Two of these hold the lid that locks a ball launcher's column to its base. The user undoes them each time the machine is packed away, with fingers only.

Requirements, measured from the lid's top face:

- The lid is 2.2 thick, with a 4.5 hole.
- Below it sits a brass insert with an M4 × 0.7 thread, 6 long.
- Lifting the machine by its column pulls with about 50 N on the pair.
- The screws stay in view beside the column, indoors, and are touched with damp hands.
- 40,000 a year.

Fingers need something to hold, so the head is 10 across and 10 long, with a knurl. A neck 4.5 long lifts it off the lid and lets the fingertips reach round it.

The neck is 6.5 across and bears on the lid round the 4.5 hole. Below it the screw is 8 long. After the lid's 2.2 that puts 5.8 into the 6 long insert, nearly its full thread. A relief 1.4 long behind the thread lets the die run out and the neck seat flat.

Strength is no issue: 25 N on a 3.0 core is about 3.5 MPa. Free-cutting brass is therefore enough, and head, knurl and thread come off one bar in the lathe. Nickel plating keeps damp hands from tarnishing it.

The model, in build123d:

```python
"""Thumb screw."""

from build123d import *

THUMB_SCREW = (10, 10, 6.5, 4.5, 4, 0.7, 8)


def outline(corners, inset=0):
    """A face through corners (u, v) or (u, v, radius)."""
    with BuildSketch() as sketch:
        Polygon(*[c[:2] for c in corners], align=None)
        for u, v, radius in (c for c in corners if len(c) > 2):
            fillet(sketch.vertices().sort_by_distance((u, v, 0))[0], radius)
        if inset:
            offset(amount=-inset, kind=Kind.INTERSECTION)
    return sketch.face()


def turned(line):
    """A solid about z from its half outline (radius, z) or (radius, z, fillet)."""
    with BuildPart() as part:
        revolve(Plane.XZ * outline(line), Axis.Z)
    return part.solid()


def brass_screw(head_d, head_l, neck_d, neck_l, d, pitch, length):
    """A knurled head, a neck that bears at z = 0, and a thread behind a relief."""
    # The knurl is rolled on the lathe and drawn smooth
    top, root, relief = neck_l + head_l, d / 2 - 0.7 * pitch, 2 * pitch
    return turned([(0, -length), (root, -length), (d / 2, 0.7 * pitch - length), (d / 2, -relief), (root, -relief), (root, 0), (neck_d / 2, 0), (neck_d / 2, neck_l),
                   (head_d / 2 - 0.5, neck_l), (head_d / 2, neck_l + 0.5), (head_d / 2, top - 0.8), (head_d / 2 - 0.8, top), (0, top)])


with BuildPart() as screw:
    add(brass_screw(*THUMB_SCREW))

result = screw.part
```
